A wheeled steel stand carries a boxed magnetizing coil in an open tray. This part is the tray's rear side; 60 a year, used indoors.

Datum, in mm: x from the middle (positive to the right, seen from behind), y forward from the rear face, z up from the leg tops.

- Legs: 30 mm steel angle under both corners, ending at x = ±180.
- Side rails: 30 × 30 × 3 steel angle. Their flats (z 0 to 3) end at y = 30, their outer uprights at y = 3.
- Pads: 40 mm discs resting on z = 3 at x = ±141.5, y = 38.5, up to 300 N each. 16 mm spigots hang below them.
- Box floor: underside z = 6, rear edge y = 10. It must not slide off.
- Terminal cover: 174 wide, centred, from z = 16 upward, ending at y = 0. No contact.
- Earth lug: M6 screw from below at x = 60, y = 18.

The pads need a ledge and the box needs a lip behind it. A 30 × 30 × 3 steel angle gives both. It is sawn to 360 mm, welded to the legs and side rails, then painted. The earth lug's seat under the flat, the M6 thread and the pads' seats are masked and stay bare, as paint would insulate the lug and weaken the glue that holds the pads. The rail's flat meets those of the side rails at y = 30 and clears the pad spigots by 0.5 mm.

A full-height lip would run into the terminal cover. A gate is therefore milled 19 mm deep, which leaves 11 mm of height and 5 mm of air under the cover. Its bottom is flat over 177 mm, and it is 215 mm wide at the top. Its 12 mm corner radii suit an end mill and start just outside the cover's width.

The pads press close to the legs, so the cut section sees little bending: 300 N × 23.5 mm = 7 N·m, about 90 MPa.

Only 3 mm is free between the flat and the box floor, too little for an M6 nut. The earth screw's thread is therefore tapped in the flat itself.

CAD program (build123d, mm):

```python
"""Rear rail."""

from build123d import *

ANGLE, ANGLE_T = 30, 3
STAND_W = 360
STAND_D = 460
STAND_FRONT = -110
STAND_REAR = STAND_FRONT + STAND_D
GATE_TOP, GATE_BOTTOM, GATE_DEPTH, GATE_R = 215, 190, 19, 12
EARTH_STAND = (-60, 332)


def angle_bar(plane, length):
    with BuildPart() as bar:
        with BuildSketch(plane):
            Rectangle(ANGLE, ANGLE_T, align=Align.MIN)
            Rectangle(ANGLE_T, ANGLE, align=Align.MIN)
        extrude(amount=length)
    return bar.part


def make_end_rail():
    return angle_bar(Plane.YZ.offset(-STAND_W / 2), STAND_W)


def gate():
    sill = ANGLE - GATE_DEPTH
    with BuildSketch() as notch:
        Polygon((-GATE_TOP / 2, ANGLE), (-GATE_BOTTOM / 2, sill), (GATE_BOTTOM / 2, sill), (GATE_TOP / 2, ANGLE), align=None)
        fillet(notch.vertices().group_by(Axis.Y)[0], GATE_R)
    return notch.sketch


with BuildPart() as rail:
    add(make_end_rail())
    with BuildSketch(Plane.XZ):
        add(gate())
    extrude(amount=-ANGLE_T, mode=Mode.SUBTRACT)
    with Locations((-EARTH_STAND[0], STAND_REAR - EARTH_STAND[1])):
        Hole(6 / 2)  # M6

result = rail.part
```
